Behind the gear of a robot joint, one part holds the motor, rear bearing, brake and electronics. Datum: the gear's rear face, z away from the gear.

- Gear: centring bore 144 mm, 1.7 mm deep; twenty M5 screws on a 152 mm circle, first at 9°; M3 threads at 90° and 270°.
- Housing: 164.2 mm bore, shoulder at z = 6, then 140 mm bore. Hole for a 3 mm pin at 0° on the screw circle.
- Grease shield: 140 mm disc, rear face at z = 0.8.
- Stator: 115 mm, z = 9.5 to 41.5; windings to z = 48.
- Rotor bearing: 52 × 7 mm, rear face at z = 59, thrust 370 N.
- Brake on z = 59: M3 at radius 38, 110°, 225°, 325°.
- Board posts: M3 at radius 47, 75°, 180°, 285°.
- Heat post: M4 at (−20, 49.5) and (−2, 49.5).
- Motor leads pass at radius 50, 35°.
- Motor heat goes to the housing.
- 600 a year.

This cup carries heat outward and keeps the rotor central in the gear. 6061 does the first. For the second, the seats are turned in one chucking: the pilot has 0.01 mm of play in the gear and the bearing seat is 52.01 mm.

A 6 mm flange lies between gear and housing, so the gear's own screws clamp it and heat crosses a wide face. Two M3 screws hold it to the gear until then. A pressed 3 mm pin sets its angle.

The stator is bonded into a 115.06 mm bore. Outside, the cup is 124 mm, which leaves a 4.5 mm wall and at least 8 mm of air to the housing.

The rear wall is 9 mm thick: 7 mm for the bearing and a 2 mm shoulder in front of it. The brake closes the seat from behind, so the bearing takes thrust both ways. The threads for brake, board and heat post are in this wall, with a 12 mm hole for the leads.

The model, in build123d:

```python
"""Large motor carrier. The gear's rear face, the brief's datum, lies at z = 56 here."""

from math import cos, radians, sin, tan
from types import SimpleNamespace
from build123d import *

FLANK = 10
BEARING_WIDTH = 7
SPIGOT = 3
REAR_WALL = 9
WAVE_HEIGHT = 1.6
PILOT = 1.5
CENTRING = 0.005  # radial play of the pilots and bearing seats that centre the wave generator
SEAL_PLATE_T, SEAL_PLATE_BACK = 1.5, 0.8  # the wall between the gear's grease and the motor
TUBE_BEARING_WIDTH = 4
READING_GAP = 1.4
CARTRIDGE_SEAT = 2
LEAD_ANGLE = 35
SPACER_ANGLES = (75, 180, 285)
BRAKE_SCREW_ANGLES = (110, 225, 325)
PITCH = {3: 0.5, 4: 0.7, 5: 0.8, 6: 1, 8: 1.25, 10: 1.5, 12: 1.75}
CLEAR = {3: 3.4, 4: 4.5, 5: 5.5, 6: 6.6, 8: 9, 10: 11}
COUNTERBORE = {3: 6, 4: 8, 5: 10, 6: 11, 8: 15, 10: 22}
SMALL_PIN_PRESS = 2.98


def polar(radius, angles):
    return [(radius * cos(radians(a)), radius * sin(radians(a))) for a in angles]


def circle_of(radius, count, start=0):
    return polar(radius, [start + 360 * k / count for k in range(count)])


class Size(SimpleNamespace):
    """One size of joint. z runs from the coupling's face into the housing, x along the side branch."""

    def __init__(s, **sizes):
        super().__init__(**sizes)
        s.rim_root = s.rim + (s.rim_r - s.neck_r) * tan(radians(FLANK))
        s.throat_r, s.end_wall = s.bore_r - s.wall, 2 * s.wall
        s.carrier_z = s.flange + s.gear_length
        s.seat_z = s.carrier_z + s.carrier_flange
        s.stack_z = s.carrier_z + 3 + s.winding
        s.wall_z = s.stack_z + s.stack + s.winding + 2
        s.brake_z = s.wall_z + REAR_WALL
        s.board_z = s.brake_z + s.spacer
        s.brake_top = s.board_z - 11
        s.shaft_end = s.brake_top + TUBE_BEARING_WIDTH
        s.ring_z, s.ring_top = s.shaft_end + 2, s.board_z - READING_GAP
        s.bearing_z = s.flange + SPIGOT - BEARING_WIDTH
        s.washer_z, s.rear_z = s.bearing_z - WAVE_HEIGHT, s.brake_z - BEARING_WIDTH
        s.cam_z = s.flange + 6
        s.groove_z = s.flange + 7
        s.pilot_r = s.gear_circle - 4
        s.plate_r, s.plate_z = s.pilot_r - 2, s.carrier_z + SEAL_PLATE_BACK
        s.shaft_seal_z = s.plate_z - SEAL_PLATE_T - s.shaft_seal[1]
        s.carrier_screws, s.carrier_pin = polar(s.gear_circle, (90, 270)), [(s.gear_circle, 0)]
        s.gear_holes = circle_of(s.gear_circle, s.screws, 180 / s.screws)
        s.flange_holes = circle_of(s.flange_circle, s.screws, 180 / s.screws)
        s.brake_holes = polar(s.brake_r - 4, BRAKE_SCREW_ANGLES)
        s.spacer_holes = polar(s.spacer_r, SPACER_ANGLES)
        s.lead_hole = polar(s.lead_r, [LEAD_ANGLE])


LARGE = Size(name="Large", r=88, gap=7.5, cross=142, branch=127, wall=6, crotch=18, crown=88, ledge=18, step_r=70,
             rim_r=71, neck_r=66.5, bore_r=61, rim=3.5, clamp_m=5, clamp_seat=12, clamp_screw=25, clamp_r=78.5,
             flange=16, flange_m=6, flange_circle=57, flange_seat=8, flange_screw=16, screws=20,
             gear=40, pitch_r=50.8, race_r=65, roller=8, ring_length=27, gear_r=82, gear_length=40, brim=4, cam=17, seal=5, gear_m=5, gear_circle=76, gear_screw=55,
             motor=115, stack=32, winding=6.5, stator_bore=87, rotor_bore=72, slots=24, carrier_flange=6, carrier_r=62, lead_r=50, lead_d=12,
             journal=40, land=48, shaft_seal=(62, 7), shaft_bore=30, tube=25, tube_bore=22, tube_bearing=32, brake_r=42, spacer=35, spacer_r=47, output_ring=27.5, motor_ring=31.5,
             board_r=54, board_hole=13, cap_cut=43, cap_top=64, opening=60, rated=586, peak=738, speed=120, amps=34.5, gauge=12, brake_watts=10, wave=0.6,
             bush=22, bundle=6.5, bus_x=0, hoses_x=7, rear_tie=14, front_tie=37)
MEDIUM = Size(name="Medium", r=73, gap=7, cross=118, branch=93, wall=5, crotch=4, crown=46, ledge=15, step_r=58,
              rim_r=59, neck_r=55, bore_r=50, rim=3.2, clamp_m=4, clamp_seat=10, clamp_screw=20, clamp_r=65,
              flange=13, flange_m=5, flange_circle=46, flange_seat=7, flange_screw=12, screws=20,
              gear=32, pitch_r=40.6, race_r=53, roller=6, ring_length=22, gear_r=68, gear_length=33, brim=3.5, cam=14, seal=4, gear_m=4, gear_circle=63, gear_screw=45,
              motor=85, stack=26, winding=5.5, stator_bore=63, rotor_bore=51, slots=18, carrier_flange=5, carrier_r=52, lead_r=36.5, lead_d=9,
              journal=30, land=38, shaft_seal=(50, 7), shaft_bore=24, tube=20, tube_bore=17, tube_bearing=27, brake_r=36, spacer=30, spacer_r=47, output_ring=27.5, motor_ring=31.5,
              board_r=54, board_hole=13, cap_cut=44, cap_top=71, opening=48, rated=281, peak=433, speed=150, amps=21, gauge=14, brake_watts=10, wave=0.5)
POST_SCREWS, SPREADER_SCREWS = ([(x, y) for x in (-20, -2)] for y in (49.5, 59.5))
UP = (Align.CENTER, Align.CENTER, Align.MIN)
CUT = Mode.SUBTRACT


def outline(points, plane=Plane.XY, corner=0):
    """A closed outline. A third number is the radius of an arc that ends at that point, positive if it runs clockwise."""
    with BuildSketch(plane) as sketch:
        with BuildLine():
            for a, b in zip(points, [*points[1:], points[0]]):
                RadiusArc(a[:2], b[:2], b[2]) if len(b) > 2 else Line(a[:2], b[:2])
        make_face()
        if corner:
            fillet(sketch.vertices(), corner)
    return sketch.sketch


def turn(profile, plane=Plane.XY, mode=Mode.ADD):
    """Revolves a half section (radius, height) about the plane's normal."""
    revolve(outline(profile, Plane(plane.origin, plane.x_dir, -plane.y_dir)), Axis(plane.origin, plane.z_dir), mode=mode)


def rounds(d, z0, z1, points=((0, 0),), plane=Plane.XY, mode=Mode.ADD):
    with Locations(*[plane.location * Pos(x, y, min(z0, z1)) for x, y in points]):
        Cylinder(d / 2, abs(z1 - z0), align=UP, mode=mode)


def holes(d, z0, z1, points=((0, 0),), plane=Plane.XY):
    rounds(d, z0, z1, points, plane, CUT)


def tapped(m, z0, z1, points, plane=Plane.XY):
    """Blind threads from z0 to z1, with the core hole running on under the tap."""
    holes(m, z0, z1, points, plane)
    holes(m - PITCH[m], z1, z1 + 2 * PITCH[m] * (1 if z1 > z0 else -1), points, plane)


def bearing_r(s):
    """The seats that the outer rings of the rotor's bearings slide into."""
    return s.journal / 2 + 6 + CENTRING


def carrier_profile(s):
    """A pilot centres it in the gear, and takes the seal plate. The rear bearing, shut in between a shoulder and the brake's face, takes the wave generator's thrust both ways."""
    stator, seat, pilot, front, plate = s.motor / 2 + 0.03, bearing_r(s), s.pilot_r - CENTRING, s.carrier_z - PILOT, s.plate_r + 0.02
    return [(plate + 0.3, front), (pilot - 0.3, front), (pilot, front + 0.3), (pilot, s.carrier_z), (s.gear_r - 0.02, s.carrier_z),
            (s.gear_r - 0.02, s.seat_z - 0.6), (s.gear_r - 0.6, s.seat_z), (s.carrier_r, s.seat_z),
            (s.carrier_r, s.brake_z - 0.5), (s.carrier_r - 0.5, s.brake_z), (seat + 0.3, s.brake_z), (seat, s.brake_z - 0.3), (seat, s.rear_z), (seat - 2, s.rear_z), (seat - 2, s.wall_z),
            (stator - 1.5, s.wall_z), (stator - 1.5, s.stack_z + s.stack), (stator, s.stack_z + s.stack), (stator, s.plate_z + 0.5), (stator + 0.5, s.plate_z), (plate, s.plate_z), (plate, front + 0.3)]


s = LARGE

with BuildPart() as part:
    turn(carrier_profile(s))
    holes(CLEAR[s.gear_m], s.carrier_z, s.seat_z, s.gear_holes)
    holes(CLEAR[3], s.carrier_z, s.seat_z, s.carrier_screws)
    holes(COUNTERBORE[3], s.seat_z - CARTRIDGE_SEAT, s.seat_z, s.carrier_screws)
    holes(SMALL_PIN_PRESS, s.carrier_z, s.seat_z, s.carrier_pin)
    holes(3, s.wall_z, s.brake_z, s.brake_holes)
    holes(3, s.wall_z, s.brake_z, s.spacer_holes) if s is not MEDIUM else tapped(3, s.brake_z, s.wall_z + 1, s.spacer_holes)
    holes(s.lead_d, s.wall_z, s.brake_z, s.lead_hole)
    if s is LARGE:
        holes(4, s.wall_z, s.brake_z, POST_SCREWS)

result = part.part
```
